- Job: carry one finger of a three-jaw gripper 10 mm outward and back. Radii are from the gripper's axis, jaw closed; heights from the slot's floor.
- Body slot, radius 10 to 40: 10 wide to height 6.5, 18 wide to 13.5, 8 wide above.
- Cam: a T-rib 5.7 wide and 2.5 thick on a 2.2 web, with 2.9 of room behind it for the jaw's lips. Its back leans inward going up, 40° from the axis, through radius 13.3 at height 4.8. The cam, radius 18.5, is lowered from above with the jaw 12.7 out.
- End plate: underside at 17.5, out to radius 16.1.
- Two more jaws at 120°.
- Finger: seat 8 wide at height 21.5; M4 screws at radii 21 and 33, 3 mm key midway.
- Loads: 156 N, 30 above the finger seat; at the rib, square to its slope, 391 N opening and 356 N closing.
- Greased, dry surroundings; 9,000 a year.

A sliding hook under up to 391 N needs a hard face, so the jaw is C45: milled from flat bar, its T-slot broached, then induction hardened, ground and phosphated.

The cross section follows the slot. The wings take tipping, with 0.08 of play before coating. The neck has 0.05 and the foot 0.16, so the neck alone guides sideways. Small reliefs in the inside corners let the grinding wheel run out.

The T-slot is 6 wide with a 2.6 mouth and 2.5 thick lips. The neck starts 3 behind the tip: the hook then lies in the solid wings, and the cam can come down past the neck on to the lips.

Square wing corners would hit the neighbouring jaws at 120°. Mitres of 4 leave about 0.4 between closed jaws. The inner end is 17.1 high and passes 0.4 under the end plate. The M4 threads are 8 deep.

CAD program (FreeCAD, mm):

```python
"""Jaw. Origin: the inner tip, on the guideway's floor; x points outward."""

import FreeCAD as App
import Part
from FreeCAD import Vector
from math import cos, radians, sin, tan

BODY_H = 61
EDGE = 0.3  # edge break
M4 = (4, 0.7, 3.3, 5)
DRILL_POINT = 140
WALL_TOP = 39.5
FLOOR_Z, WING_Z0, WING_Z1 = 42.5, 49, 56
FOOT_W, WING_W, NECK_W = 10, 18, 8
WING_PLAY, NECK_PLAY = 0.08, 0.05  # coated 0.05 and 0.02; the jaws are picked to suit their guideways
FOOT_PLAY = 0.16  # so that the neck alone guides sideways
CLEAR = 0.2  # between faces that don't guide
PLATE_T, PLATE_CLEAR = 1, 0.4  # thickness, and room for the jaws
PLATE_Z = BODY_H - PLATE_T
JAW_TOP = 64
PAD_R, PAD_L = 16.5, 21
FINGER_HOLE_END, FINGER_HOLE_PITCH = 4.5, 12  # two M4 threads for the user's finger
FINGER_THREAD_DEPTH, FINGER_DRILL_DEPTH = 8, 10
KEY_W, KEY_DEPTH = 3 + 0.02, 2  # locates the finger; 3 H9 when phosphated
RELIEF_W, RELIEF_DEPTH = 0.6, 0.4  # grinding reliefs
TIP_R, WING_MITRE, STEP_ROOT = 3, 4, 0.5
NOSE_L, NOSE_W, NOSE_CORNER = 3, 11.5, 2  # the neck starts behind the T-slot, so that the hook lies in the solid wings
NOSE_DROP = 0.6  # the nose's top, under the wings' and their reliefs
JAW_LEAD = 0.4  # lead-in on neck, wings and foot
JAW_L = PAD_R + PAD_L - TIP_R
PAD_X = PAD_R - TIP_R
JAW_H, STEP_H = JAW_TOP - FLOOR_Z, PLATE_Z - PLATE_CLEAR - FLOOR_Z
FOOT_HALF, WING_HALF, NECK_HALF = (FOOT_W - FOOT_PLAY) / 2, WING_W / 2 - CLEAR, (NECK_W - NECK_PLAY) / 2
WING_UNDER, WING_OVER = WING_Z0 + WING_PLAY / 2 - FLOOR_Z, WING_Z1 - WING_PLAY / 2 - FLOOR_Z
FINGER_HOLES = [PAD_X + FINGER_HOLE_END, PAD_X + FINGER_HOLE_END + FINGER_HOLE_PITCH]
WEDGE = 40  # degrees from the centreline
RIB_R = 13.3  # the rib's back, at the cam's front face
RIB_T, LIP_T, HOOK_PLAY = 2.5, 2.5, 0.08  # both sides of the rib and of the slot are ground
TEE_W, TEE_MOUTH, TEE_CORNER = 6, 2.6, 0.5
CAM_T = 7.8


def near(a, b):
    """Whether two lengths are the same."""
    return abs(a - b) < 1e-4


def polygon_face(points):
    """The face inside a closed outline."""
    return Part.Face(Part.makePolygon(points + points[:1]))


def point(d):
    """Length of a drill's point."""
    return d / 2 / tan(radians(DRILL_POINT / 2))


def tapped_hole(thread, depth, drilled):
    """A blind, countersunk tapped hole, from z = 0 down."""
    d, _, core, sink = thread
    outline = [(0, 0), (sink / 2, 0), (d / 2, (d - sink) / 2), (d / 2, -depth),
               (core / 2, -depth), (core / 2, -drilled), (0, -drilled - point(core))]
    section = polygon_face([Vector(r, 0, z) for r, z in outline])
    return section.revolve(Vector(0, 0, 0), Vector(0, 0, 1), 360)


def wedge_plane(x, z):
    """Square to the slope, through the point (x, z) of the rib's back: x runs across, y into the cam, z up the slope."""
    s, c = sin(radians(WEDGE)), cos(radians(WEDGE))
    return App.Placement(Vector(x, 0, z), App.Rotation(Vector(0, 1, 0), Vector(-c, 0, -s), Vector(-s, 0, c), "ZXY"))


JAW_WEDGE = wedge_plane(RIB_R - TIP_R, WALL_TOP + CAM_T - FLOOR_Z)


def jaw_section():
    """The jaw's cross, seen along its travel."""
    half = [(FOOT_HALF, CLEAR), (FOOT_HALF, WING_UNDER), (WING_HALF, WING_UNDER),
            (WING_HALF, WING_OVER), (NECK_HALF, WING_OVER), (NECK_HALF, JAW_H)]
    return polygon_face([Vector(0, y, z) for y, z in half] + [Vector(0, -y, z) for y, z in reversed(half)])


def relief_corners():
    """The inside corners of the jaw's cross: y, z, and the direction that points out of each."""
    return [(NECK_HALF, WING_OVER, 45), (-NECK_HALF, WING_OVER, 135), (-FOOT_HALF, WING_UNDER, 225), (FOOT_HALF, WING_UNDER, 315)]


def tee_slot():
    """The T-slot, in the wedge's plane; its mouth runs out through the jaw's slope."""
    height = RIB_T + HOOK_PLAY
    slot = Part.makeBox(TEE_W, height, 2 * JAW_L, Vector(-TEE_W / 2, (RIB_T - height) / 2, -JAW_L))
    slot = slot.makeFillet(TEE_CORNER, [e for e in slot.Edges if near(e.CenterOfMass.z, 0)])
    mouth = Part.makeBox(TEE_MOUTH, RIB_T + LIP_T, 2 * JAW_L, Vector(-TEE_MOUTH / 2, RIB_T / 2, -JAW_L))
    return slot.fuse(mouth)


def nose_pocket():
    """What is cut from the top of the jaw's inner end."""
    z = WING_OVER - NOSE_DROP
    pocket = Part.makeBox(2 * NOSE_L, NOSE_W, JAW_H, Vector(-NOSE_L, -NOSE_W / 2, z))
    pocket = pocket.makeFillet(NOSE_CORNER, [e for e in pocket.Edges if near(e.CenterOfMass.z, z + JAW_H / 2)])
    return pocket.makeFillet(STEP_ROOT, [e for e in pocket.Edges if near(e.CenterOfMass.z, z)])


thread = tapped_hole(M4, FINGER_THREAD_DEPTH, FINGER_DRILL_DEPTH)
jaw = jaw_section().extrude(Vector(JAW_L, 0, 0))

# Mitres between the wings of neighbouring jaws, with a lead-in along their tops
jaw = jaw.makeChamfer(WING_MITRE, [e for e in jaw.Edges
                                   if near(e.CenterOfMass.x, 0) and near(abs(e.CenterOfMass.y), WING_HALF)])
jaw = jaw.makeChamfer(JAW_LEAD, [e for e in jaw.Edges
                                 if near(e.CenterOfMass.x, WING_MITRE / 2) and near(e.CenterOfMass.z, WING_OVER)])

# The inner end passes under the end plate
jaw = jaw.cut(Part.makeBox(PAD_X, WING_W, JAW_H - STEP_H, Vector(0, -WING_W / 2, STEP_H))).removeSplitter()
jaw = jaw.makeFillet(STEP_ROOT, [e for e in jaw.Edges
                                 if near(e.CenterOfMass.x, PAD_X) and near(e.CenterOfMass.z, STEP_H)])

# The nose, where the cam's rib comes down on to the lips, and the neck's lead-ins
jaw = jaw.cut(nose_pocket())
for side in (1, -1):
    y = side * NECK_HALF
    lead = polygon_face([Vector(NOSE_L + JAW_LEAD, y, WING_OVER), Vector(NOSE_L, y + JAW_LEAD, WING_OVER),
                         Vector(NOSE_L - JAW_LEAD, y, WING_OVER), Vector(NOSE_L, y - JAW_LEAD, WING_OVER)])
    jaw = jaw.cut(lead.extrude(Vector(0, 0, JAW_H)))

# Finger pad
jaw = jaw.cut(Part.makeBox(KEY_W, WING_W, KEY_DEPTH,
                           Vector(PAD_X + PAD_L / 2 - KEY_W / 2, -WING_W / 2, JAW_H - KEY_DEPTH))).removeSplitter()
jaw = jaw.makeChamfer(EDGE, [e for e in jaw.Edges if near(e.CenterOfMass.z, JAW_H)])
for x in FINGER_HOLES:
    jaw = jaw.cut(thread.translated(Vector(x, 0, JAW_H)))

# Sloping face with its T-slot; the slope is also the lead-in of the wings' undersides
slope = Part.makeBox(4 * WING_HALF, JAW_L, 2 * JAW_L,
                     Vector(-2 * WING_HALF, RIB_T + HOOK_PLAY / 2 + LIP_T, -JAW_L))
for tool in (slope, tee_slot()):
    jaw = jaw.cut(tool.transformed(JAW_WEDGE.toMatrix()))
jaw = jaw.removeSplitter()
up_slope = JAW_WEDGE.Rotation.multVec(Vector(0, 0, 1))
jaw = jaw.makeChamfer(JAW_LEAD, [e for e in jaw.Edges
                                 if near(abs(e.CenterOfMass.y), FOOT_HALF)
                                 and near(abs(e.tangentAt(e.FirstParameter).dot(up_slope)), 1)])

# Grinding reliefs
relief = Part.makeBox(JAW_L, 2 * RELIEF_DEPTH, RELIEF_W, Vector(0, -RELIEF_DEPTH, -RELIEF_W / 2))
for y, z, angle in relief_corners():
    jaw = jaw.cut(relief.rotated(Vector(0, 0, 0), Vector(1, 0, 0), angle).translated(Vector(0, y, z)))

result = jaw.removeSplitter()
Part.show(result)
```
